Carrier for a toy robot's drive; 60,000 a year. Millimetres: z up from its underside, y rearward from a line 20 ahead of its front edge, x from its middle.

Edges: plates 10 thick join by 10 mm fingers, centred at y 35, 55, 85, 105 (x −25), y 45, 65, 95, 115 (x 25) and x −5, 15 (y 25). The four fingers from y 85 back stay free in this robot; the other six have 2.2 holes, 5 deep, for the set's barbed pegs.

Below: output journal 7 at y 51; gear pins 2 at y 71.8, 92.6; motor 20.1×15.1×25 from y 99.3, axis x 8, z 9.05; cover screws (14, 36), (−14, 36), (14, 90), (−14, 122).

Above: AA cells along x at y 90.7, 105.3, z 25.3; contacts x 26.3; switch 12.7×6.9 at y 121.5, z 21.3, fuse beside it; hood from y 81.5 to 131.5, screws (±23.3, 125.3), hooks x ±12; M2.5 door screw from −x at y 98, z 15.6, with a captive 5.5 washer, into a melted-in insert 4 long.

Output torque 0.25 N m. Children drop it.

One piece has to hold gears, motor and cells in line and still join the plates, so I mould it in ABS, which is tough enough for drops.

It is a hollow slab 10 mm thick with 1.4 mm walls, 1.1 mm at the fingers. With 1.1 mm all round each finger's hollow, the two would merge into 2.5 mm behind it, and the shelf under the cells would make the roof 2.7 mm over the rear fingers. That invites sink and slows the cycle, so each finger's hollow runs 1.1 mm further inward, and the rear ones rise 1.3 mm higher under the shelf, but only from 1.4 mm inside its edges: the hollows reach past the shelf at the fingers' tips and at the front, and there the raised roof would be 10 − 9.9 = 0.1 mm. The reducer hangs inside from below. Over the motor the roof rises to 18.1 mm, because the can lies on its flat and reaches z = 9.05 + 7.55 = 16.6. Two notched bulkheads hold the motor's end bosses.

The gear pins stand in blind 2.05 mm sockets. The front pin's boss rises 2 mm above the deck. If it went on widening there as it does below, it would stand 0.02 mm a side against the draw, so above z = 10 it tapers the other way. The output journal runs in a 7.2 mm collar. Cover screws bite into hanging pillars with 1.76 mm pilot holes.

On top, low rails carry the cells in 14.8 mm troughs, and notched legs hold the contacts. Two posts grip the switch, and a partition keeps the fuse apart from the cells. Hollow towers let the hood's screws in from underneath.

The fingers are oversize by only 0.02 mm a side, so 0.22 mm pips do the holding. A slide pin forms the door screw's tunnel.

The part in CadQuery (millimetres):

```python
"""Motor deck."""

from math import radians, tan
import cadquery as cq

CELL = 10  # hole grid, finger width and plate thickness
WALL = 1.4
FINGER_WALL = 1.1
RIB = 1.1
DRAFT, FIT_DRAFT = 1, 0.6
GRIP, PLAY = 0.02, 0.15  # a side, on seats that are pushed together and on those that slip together
BAND = 3  # fingers bear on each other on this band, which has no draft
PIP_R, PIP_H, PIP_FOOT = 0.55, 0.22, 1.15
LEAD_IN = 0.3
PEG_HOLE, PEG_BOSS, HOLE_DEPTH = 2.2, 4.1, 5
HALF = 3 * CELL  # half a plate over its fingers
PLATE_PITCH = 5 * CELL
DECK = ("..X.X.", "XXXXX.", ".XXXXX", "XXXXX.", ".XXXXX", ".XXXX.", "XXXXX.", ".XXXXX", "XXXXX.", ".XXXXX", ".XXXX.")
DECK_Y0, DECK_Y1, CORE_W = 2 * CELL, 13 * CELL, 4 * CELL
HOOD_Y = 106.5
HOOD_L = 50
SHELF_T, WELL_X, WELL_Y, WELL_TOP = 1.3, (-9, 20), 84.5, 18.1
PILOT, SCREW_HOLE, SCREW_ROOM, SCREW_BOSS, SCREW_FLOOR = 1.76, 2.4, 4.8, 4.6, 1.2  # for 2.2 tapping screws
COVER_SCREWS, COVER_SEAT = ((14, 36), (-14, 36), (14, 90), (-14, 122)), 2
HOOD_SCREWS, HOOD_SEAT = ((23.3, 125.3), (-23.3, 125.3)), 25
TAB_X = 12
TAB_W = 6
TAB_BARB = 0.5
FINE = 0.5
COARSE = 0.8
PINION, WHEEL, WORM_WHEEL = 12, 40, 22
LOW, FACE, LEVEL, FLOAT = 2.1, 2.6, 3.4, 0.15  # underside of the lower stage, tooth width, rise from stage to stage, end float a side
WORM_R = 2.5
WORM_FACE = 4
PIN_SOCKET = 2.05
PIN_BOSS = 4
PIN_Z = 0.9
PIN_LS = (10, 12)
JOURNAL = 7
JOURNAL_PLAY = 0.2
JOURNAL_TOP = 11.7
OUT_Y = 51
STEP_YS = [OUT_Y + k * COARSE * (PINION + WHEEL) / 2 for k in (1, 2)]
MOTOR_X, MOTOR_Y, MOTOR_Z = WORM_R + FINE * WORM_WHEEL / 2, 99.3, 9.05
MOTOR_L = 25
MOTOR_BOSS = 6.15
MOTOR_BELL = 10
AA_BAY = 14.8
CELL_YS = (90.7, 105.3)
CELL_Z = 25.3
SPRING_D = 4.8
STRIP = 0.3
CONTACT_X = 26.3
CONTACT_W = 10
CONTACT_Z = (19.5, 32.6)
CONTACT_GUARD = 0.75  # the legs stand less far before a contact than the shortest pip of an IEC LR6 cell, 1.0, reaches
DOOR_SCREW_Z = 15.6
DOOR_BOSS = 8
DOOR_BOSS_X = -26.5
INSERT, INSERT_L, RETAINER, RETAINER_T, RETAINER_RUN = 3.5, 4, 5.5, 0.5, 4.3  # INSERT is the moulded hole, into whose wall the insert's knurl melts
PARTITION_Y, PARTITION_END, PARTITION_TOP = 113.6, 21.5, 31.8
SWITCH_L = 12.7
SWITCH_W = 6.9
SWITCH_H = 8
SWITCH_Y = 121.5
SWITCH_Z = 21.3
FUSE_Z = 19.6
FUSE_RESTS = (6.5, 17)
WIRE_HOLES = ((-5.5, 117), (16.8, 116.8))
HOOD_FRONT = HOOD_Y - HOOD_L / 2
COVER_BOSS_Z = COVER_SEAT + SCREW_FLOOR
BAY_Y = sum(CELL_YS) / 2
INSERT_X = DOOR_BOSS_X + RETAINER_RUN + RETAINER_T
SHELF_TOP = CELL + SHELF_T


def gather(parts):
    """Several parts on one stack, to be joined or cut in one go."""
    group = cq.Workplane()
    for part in parts:
        group.add(part)
    return group


def turned(*points):
    """A solid of revolution about z through (radius, z) points."""
    return cq.Workplane("XZ").polyline(points).close().revolve(360, (0, 0), (0, 1))


def tapered(x0, x1, y0, y1, z, height, draft=DRAFT):
    """An oblong at z, drawn up (or down, if height is negative) with draft."""
    middle = ((x0 + x1) / 2, (y0 + y1) / 2, z)
    return cq.Workplane("XY", origin=middle).rect(abs(x1 - x0), abs(y1 - y0)).extrude(height, taper=draft)


def lean(height, draft=FIT_DRAFT):
    return height * tan(radians(draft))


def pip():
    """A low cone, proud of z = 0."""
    return turned((0, -0.08), (PIP_FOOT, -0.08), (PIP_R, PIP_H), (0, PIP_H))


def pip_groove():
    """Takes a mate's pip. It runs out toward -y, the plate's open back, so that the core can form it."""
    run = CELL / 2 + 1
    return (
        cq.Workplane("XY", origin=(0, 0, -PIP_H))
        .moveTo(0, (PIP_R - run) / 2)
        .rect(2 * PIP_R, run + PIP_R)
        .workplane(offset=PIP_H + 0.08)
        .moveTo(0, (PIP_FOOT - run) / 2)
        .rect(2 * PIP_FOOT, run + PIP_FOOT)
        .loft(ruled=True)
        .rotate((0, 0, 0), (1, 0, 0), FIT_DRAFT)
    )


def flank(middle_y, turn, x):
    """A place on a finger's flank, x along a plate's edge; its z points out of the flank, and its y to the plate's face."""
    place = cq.Plane(origin=(x, HALF - CELL / 2, CELL / 2), xDir=(0, 1, 0), normal=(1, 0, 0))
    return cq.Location((0, middle_y, 0), (0, 0, 1), turn) * cq.Location(place)


def deck_clicks():
    """The places of the pips and of the grooves: one of both on each edge of the front square that has fingers."""
    return [[flank(PLATE_PITCH, turn, x) for turn in (90, 180, 270)] for x in (CELL, -CELL)]


def peg_hole():
    r = PEG_HOLE / 2
    return turned((0, 0), (r + LEAD_IN / 2, 0), (r + lean(HOLE_DEPTH - LEAD_IN), -LEAD_IN), (r, -HOLE_DEPTH), (0, -HOLE_DEPTH))


def peg_tube():
    """The tube behind a peg hole, from within the wall down to where the barb catches"""
    return turned((0, -HOLE_DEPTH), (PEG_BOSS / 2, -HOLE_DEPTH), (PEG_BOSS / 2 + lean(HOLE_DEPTH - WALL / 2, DRAFT), -WALL / 2), (0, -WALL / 2))


def deck_cells():
    """The middles of the deck's cells."""
    return [((i - 2.5) * CELL, DECK_Y0 + (j + 0.5) * CELL) for j, row in enumerate(DECK) for i, mark in enumerate(row) if mark == "X"]


def deck_fingers():
    return [(x, y) for x, y in deck_cells() if abs(x) > CORE_W / 2 or y < DECK_Y0 + CELL]


def deck_slab():
    """The core and the fingers, which reach one cell into it."""
    side, front, half = CORE_W / 2, DECK_Y0 + CELL, CELL / 2
    blocks = [(-side, side, front, DECK_Y1)]
    for x, y in deck_fingers():
        blocks.append((x - half - (CELL if x > side else 0), x + half + (CELL if x < -side else 0),
                       y - half, y + half + (CELL if y < front else 0)))
    blocks = [(x0 - GRIP, x1 + GRIP, y0 - GRIP, y1 + GRIP) for x0, x1, y0, y1 in blocks]
    upper = [tapered(*block, CELL, -BAND, 0) for block in blocks]
    lower = [tapered(*block, CELL - BAND, BAND - CELL) for block in blocks]
    return upper[0].union(gather(upper[1:])).union(lower[0].union(gather(lower[1:])))


def pillar(x, y, d, low, high):
    """A round boss that hangs from high down to low, with draft."""
    return turned((0, low), (d / 2, low), (d / 2 + lean(high - low), high), (0, high)).translate((x, y, 0))


def bore(diameter, depth):
    """A hole from z = 0 upward, with draft."""
    return turned((0, 0), (diameter / 2, 0), (diameter / 2 - lean(depth), depth), (0, depth))


def wall(x0, x1, y0, y1, start, end):
    """A rib that is drawn from the height start to the height end."""
    return tapered(x0, x1, y0, y1, start, end - start, FIT_DRAFT)


def contact_holder():
    """A post behind a cell contact, and a notched leg at each of its edges."""
    half, low, back = CONTACT_W / 2, CONTACT_Z[0], HALF - WALL - 0.3
    post = wall(CONTACT_X + STRIP, back, -SPRING_D / 2, SPRING_D / 2, SHELF_TOP, CELL_Z + 4)
    legs = [wall(CONTACT_X - CONTACT_GUARD, back, side * (half - 1.2), side * (half + 1.3), SHELF_TOP, low + BAND) for side in (1, -1)]
    notch = cq.Workplane("XY", origin=(CONTACT_X, 0, low)).box(CELL, CONTACT_W + PLAY, BAND, centered=(False, True, False))
    return gather([*[leg.cut(notch) for leg in legs], post])


def make_motor_deck():
    """A double plate with the reducer under it, and at its rear the motor well, the cell bay and the switch room."""
    fingers, ceiling, side, inner = deck_fingers(), CELL - WALL, CORE_W / 2, HALF - WALL - 0.2
    roof, rear = WELL_TOP - WALL, DECK_Y1 - WALL
    shelf_y, reach, front = HOOD_FRONT + WALL + TAB_BARB + 0.2, CELL / 2 - FINGER_WALL, DECK_Y0 + CELL
    shelf = tapered(-inner, inner, shelf_y, DECK_Y1 - 0.1, CELL, SHELF_T, 0)
    # the fingers' hollows run inward to the core's wall, and rise under the shelf from a wall's thickness inside its edges
    hollows = [(side if x > side else x - reach, -side if x < -side else x + reach, y - reach, front if y < front else y + reach) for x, y in fingers]
    raised = [(max(x0 + 0.2, WALL - inner), min(x1 - 0.2, inner - WALL), max(y0 + 0.2, shelf_y + WALL), y1 - 0.2) for x0, x1, y0, y1 in hollows if y1 > HOOD_FRONT]
    well = tapered(WELL_X[0], WELL_X[1] + 0.2, WELL_Y, DECK_Y1 - 0.1, CELL, WELL_TOP - CELL)
    rooms = [tapered(WALL - side, side - WALL, DECK_Y0 + CELL + WALL, rear, 0, ceiling),
             tapered(WALL - side + 0.2, side - WALL - 0.2, WELL_Y + WALL, rear - 0.2, ceiling, WALL, 0),
             tapered(WELL_X[0] + WALL, WELL_X[1] - WALL - 0.2, WELL_Y + WALL, rear - 0.2, CELL, roof - CELL),
             *[tapered(*hollow, 0, ceiling) for hollow in hollows],
             *[tapered(*hollow, ceiling, SHELF_T) for hollow in raised]]
    open_fingers, tube, hole = [(x, y, CELL) for x, y in fingers if y < HOOD_FRONT], peg_tube(), peg_hole()
    catch, groove, (pips, grooves) = pip().val(), pip_groove().val(), deck_clicks()
    # for the reducer and the motor
    mid, boss_top = CELL - WALL / 2, PIN_Z + PIN_LS[0] + 1.1  # from within the deck's wall upward, the front pin's boss narrows, for the upper mould half
    bosses = [pillar(0, STEP_YS[0], PIN_BOSS, LOW + LEVEL + FACE + FLOAT, mid), pillar(0, STEP_YS[1], PIN_BOSS, MOTOR_Z + WORM_FACE / 2 + FLOAT, roof),
              turned((0, mid), (PIN_BOSS / 2, mid), (PIN_BOSS / 2 - lean(boss_top - mid), boss_top), (0, boss_top)).translate((0, STEP_YS[0], 0))]
    screw_tops = [ceiling if y < WELL_Y else roof if x > WELL_X[0] else CELL for x, y in COVER_SCREWS]
    bosses += [pillar(x, y, SCREW_BOSS, COVER_BOSS_Z, top) for (x, y), top in zip(COVER_SCREWS, screw_tops)]
    pilots = [bore(PILOT, top + 0.4 - COVER_BOSS_Z).translate((x, y, COVER_BOSS_Z)) for (x, y), top in zip(COVER_SCREWS, screw_tops)]
    cradles = ((MOTOR_Y - WALL - FLOAT, MOTOR_BOSS, 4.4, 8, MOTOR_Z - MOTOR_BOSS / 2), (MOTOR_Y + MOTOR_L + FLOAT, MOTOR_BELL, 7, 7, MOTOR_Z + 1.4))
    bulkheads = [wall(MOTOR_X - left, MOTOR_X + right, y, y + WALL, roof, low) for y, _, left, right, low in cradles]
    # for the cells, the switch, the fuse and the hood
    rails = [wall(2 - inner, WELL_X[0] + 0.5, y - WALL / 2, y + WALL / 2, SHELF_TOP, CELL_Z - AA_BAY / 2) for y in CELL_YS]
    rails += [wall(INSERT_X + INSERT_L + 1.5, WELL_X[1] - 1, BAY_Y - 0.7, BAY_Y + 0.7, SHELF_TOP, CELL_Z - 3.5),
              wall(0.2 - inner, PARTITION_END, PARTITION_Y - 0.8, PARTITION_Y + 0.8, SHELF_TOP, PARTITION_TOP)]
    holder, door_boss = contact_holder(), wall(DOOR_BOSS_X, INSERT_X + INSERT_L + 2.4, BAY_Y - DOOR_BOSS / 2 - 0.2, BAY_Y + DOOR_BOSS / 2 + 0.2, SHELF_TOP, DOOR_SCREW_Z)
    run = RETAINER_RUN + RETAINER_T
    tunnel = turned((0, 0), (RETAINER / 2 + 0.3, 0), (RETAINER / 2 + 0.25, run), (INSERT / 2, run), (INSERT / 2, run + INSERT_L + 1), (0, run + INSERT_L + 1))
    posts = [wall(-SWITCH_W / 2 - WALL, SWITCH_W / 2 + WALL, SWITCH_Y + end * (SWITCH_L / 2 - 0.8), SWITCH_Y + end * (SWITCH_L / 2 + 1.2), WELL_TOP, SWITCH_Z + BAND - 0.1)
             for end in (1, -1)]
    rests = [wall(x - RIB / 2, x + RIB / 2, SWITCH_Y + end * 0.5, SWITCH_Y + end * 2, WELL_TOP, FUSE_Z + 1) for x in FUSE_RESTS for end in (1, -1)]
    tower = turned((0, CELL), (SCREW_ROOM / 2 + 1.4, CELL), (SCREW_ROOM / 2 + 1.4 - lean(HOOD_SEAT - CELL), HOOD_SEAT + SCREW_FLOOR), (0, HOOD_SEAT + SCREW_FLOOR))
    tower_room = turned((0, CELL), (SCREW_ROOM / 2 + lean(HOOD_SEAT - CELL), CELL), (SCREW_ROOM / 2, HOOD_SEAT), (SCREW_HOLE / 2, HOOD_SEAT),
                        (SCREW_HOLE / 2, HOOD_SEAT + SCREW_FLOOR), (0, HOOD_SEAT + SCREW_FLOOR))

    part = deck_slab().union(gather([shelf, well, *rails])).cut(gather(rooms))
    part = part.union(gather(catch.moved(place) for place in pips))
    part = part.cut(gather(groove.moved(place) for place in grooves))
    part = part.union(gather(tube.translate(place) for place in open_fingers))
    part = part.cut(gather(hole.translate(place) for place in open_fingers))
    part = part.union(gather([*bosses, *bulkheads, *posts, *rests, door_boss]))
    part = part.union(gather(holder.translate((0, y, 0)) for y in CELL_YS))
    part = part.union(gather(tower.translate((x, y, 0)) for x, y in HOOD_SCREWS))
    part = part.cut(gather(tower_room.translate((x, y, 0)) for x, y in HOOD_SCREWS))

    # the retainer travels with the screw through a tunnel before the insert
    door_screw = (DOOR_BOSS_X, BAY_Y, DOOR_SCREW_Z)
    part = part.union(cq.Workplane("YZ", origin=door_screw).circle(DOOR_BOSS / 2 + 0.1).extrude(run + INSERT_L + 2.3))
    part = part.cut(tunnel.rotate((0, 0, 0), (0, 1, 0), 90).translate(door_screw))

    # the output journal's bearing
    bearing = cq.Workplane("XY", origin=(0, OUT_Y, ceiling))
    part = part.union(bearing.circle(JOURNAL / 2 + WALL).extrude(JOURNAL_TOP - 2 * FLOAT - ceiling))
    part = part.cut(cq.Workplane("XY", origin=(0, OUT_Y, ceiling)).circle((JOURNAL + JOURNAL_PLAY) / 2).extrude(JOURNAL_TOP - ceiling))

    # blind sockets for the gear pins
    sockets = [cq.Workplane("XY", origin=(0, y, PIN_Z)).circle(PIN_SOCKET / 2).extrude(length + FLOAT) for y, length in zip(STEP_YS, PIN_LS)]
    part = part.cut(gather(sockets))
    part = part.cut(turned((0, -4), (0.8, -4), (0.9, 0), (0, 0)).translate((0, STEP_YS[1], WELL_TOP)))  # cores out the tall boss
    part = part.cut(gather(pilots))

    for y, boss, *_ in cradles:  # notches for the motor's two bearing bosses
        r = boss / 2 + 0.1
        notch = (
            cq.Workplane("XZ", origin=(MOTOR_X, y, MOTOR_Z))
            .moveTo(-r, -r)
            .lineTo(r, -r)
            .lineTo(r, 0)
            .threePointArc((0, r), (-r, 0))
            .close()
            .extrude(-WALL)
        )
        part = part.cut(notch)

    for y in CELL_YS:
        part = part.cut(cq.Workplane("YZ", origin=(0, y, CELL_Z)).circle(AA_BAY / 2).extrude(CORE_W / 2 + 1, both=True))
    part = part.cut(
        cq.Workplane("XY", origin=(0, SWITCH_Y, SWITCH_Z))
        .box(SWITCH_W - 2 * GRIP, SWITCH_L - 2 * GRIP, SWITCH_H, centered=(True, True, False))
    )
    part = part.cut(cq.Workplane("XY", origin=(0, 0, WELL_TOP - WALL)).pushPoints(WIRE_HOLES).circle(1.2).extrude(2 * WALL))

    # slots for the hood's hooks
    slots = (
        cq.Workplane("XY", origin=(0, HOOD_FRONT, ceiling))
        .pushPoints([(-TAB_X, 0), (TAB_X, 0)])
        .box(TAB_W + 2 * PLAY, WALL + TAB_BARB + 0.2, WALL, centered=(True, False, False))
    )
    return part.cut(slots)


result = make_motor_deck()
```
